- Closes one side of the fork at a robot's wrist. Both sides take the same piece, so 800 are needed a year.
- Datum: wrist axis on the fork's side face; x forward, z up, heights measured out from the face.
- Face: round end of R62 about the datum, then 104 mm high back to x = −192.
- M4 threads at (−186, 0), (56, 0), (−168, ±46), (−84, ±46) and (2, ±56).
- Behind one cover: two belt pulleys, 29 mm across, at x = 0 and −155, standing 18 mm high, with the belt between them.
- Behind the other: cables up to 17 mm high.
- Seal under the rim: 0.8 mm when squeezed.
- Spatter, chips and knocks against fixtures; keep it light.

At 800 a year a simple press tool pays, and the outline is symmetrical about the x axis, so one tool serves both sides. The blank is laser-cut from 2 mm 5052, which forms well, then pressed, pierced and painted.

The tallest thing inside is a pulley at 18 mm. The pan is 22 mm deep outside, so with the sheet's thickness and the seal its inner face is 20.8 mm up, 2.8 mm above the pulleys.

The pan's wall stands at 72° to the rim, with an outer radius of 6 mm at the top and 3 mm at the foot. That gives the punch a 4 mm edge and the die a 3 mm one, 2 and 1.5 times the sheet's thickness, where a draw wants at least four times; in one hit the sheet could tear. So the pan is first drawn over 8 mm radii, and a second stage sets them to size. Round the axis the pan starts at a 42 mm radius. The flat rim reaches to 61.5 mm, half a millimetre inside the fork's edge. Eight 4.5 mm holes take the M4 screws.

The part in FreeCAD (millimetres):

```python
"""Wrist cover. The origin is on the wrist axis at the rim's underside, 0.8 mm out from the fork's face; x runs forward, y is the brief's z, and z points out of the face."""

import math
import FreeCAD as App
import Part
from FreeCAD import Vector

CLEARANCE = {3: 3.4, 4: 4.5, 5: 5.5, 6: 6.6, 8: 9, 10: 11, 12: 13.5, 16: 18}
COVER_SHEET = 2
FORK_ROOT = -192
FORK_HEIGHT = 104
FORK_R = 62


def polar(r, angle, centre=(0, 0)):
    return (centre[0] + r * math.cos(math.radians(angle)), centre[1] + r * math.sin(math.radians(angle)))


def tangents(circles, inset=0):
    """For a line drawn anticlockwise round circles (x, y, r), each circle with the angles at which it is met and left. A negative r is a hollow corner."""
    circles = [(x, y, r - inset) for x, y, r in circles]
    leave = [math.degrees(math.atan2(b[1] - a[1], b[0] - a[0]) - math.acos((a[2] - b[2]) / math.dist(a[:2], b[:2]))) for a, b in zip(circles, circles[1:] + circles[:1])]
    return [(c, met, met + ((left - met) % 360 if c[2] > 0 else -((met - left) % 360))) for c, met, left in zip(circles, leave[-1:] + leave[:-1], leave)]


def outline(circles, z, inset=0):
    """That line as a wire at height z."""
    arcs = [[Vector(*polar(c[2], angle, c), z) for angle in (met, (met + left) / 2, left)] for c, met, left in tangents(circles, inset)]
    edges = []
    for a, b in zip(arcs, arcs[1:] + arcs[:1]):
        edges += [Part.Arc(*a).toShape(), Part.LineSegment(a[2], b[0]).toShape()]
    return Part.Wire(edges)


def prism(circles, start, end, inset=0):
    return Part.Face(outline(circles, start, inset)).extrude(Vector(0, 0, end - start))


def drafted(circles, *levels):
    """The solid through one outline at several (height, inset)."""
    return Part.makeLoft([outline(circles, height, inset) for height, inset in levels], True, True)


def fork_outline(root, less=0):
    half = FORK_HEIGHT / 2 - less
    return [(0, 0, FORK_R - less), (-52, half + 30, -30), (root + 5, half - 5, 5), (root + 5, 5 - half, 5), (-52, -half - 30, -30)]


# A pressed pan with a flat rim on z = 0.
rim = fork_outline(FORK_ROOT + 1, 0.5)
pan = [(0, 0, 42), (-164, 23, 15), (-164, -23, 15)]
depth = 22
slope = 72  # of the wall, from the rim
crown = 6  # the outer radius at the top of the wall
foot = 3
screws = [(-186, 0), (56, 0), *[(x, way * y) for x, y in ((-168, 46), (-84, 46), (2, 56)) for way in (-1, 1)]]
screw = 4


def under(outer):
    """All that lies under its outer or its inner face."""
    t = 0 if outer else COVER_SHEET
    inset = t * math.tan(math.radians(slope / 2))
    run = (depth - COVER_SHEET) / math.tan(math.radians(slope))
    form = prism(pan, -20, COVER_SHEET - t, -45)
    form = form.fuse(drafted(pan, (COVER_SHEET - t, inset), (depth - t, inset + run))).removeSplitter()
    top = [e for e in form.Edges if all(abs(v.Z - (depth - t)) < 0.01 for v in e.Vertexes)]
    form = form.makeFillet(crown - t, top)
    flat = max((f for f in form.Faces if len(f.Wires) > 1), key=lambda f: f.Area)
    corner = [e for w in flat.Wires if not w.isSame(flat.OuterWire) for e in w.Edges]
    return form.makeFillet(foot + t, corner)


part = under(True).cut(under(False))
part = part.common(prism(rim, -1, depth + 1))
holes = [Part.makeCylinder(CLEARANCE[screw] / 2, COVER_SHEET + 1.2, Vector(x, y, -1)) for x, y in screws]
part = part.cut(holes).removeSplitter()

result = part
Part.show(result)
```
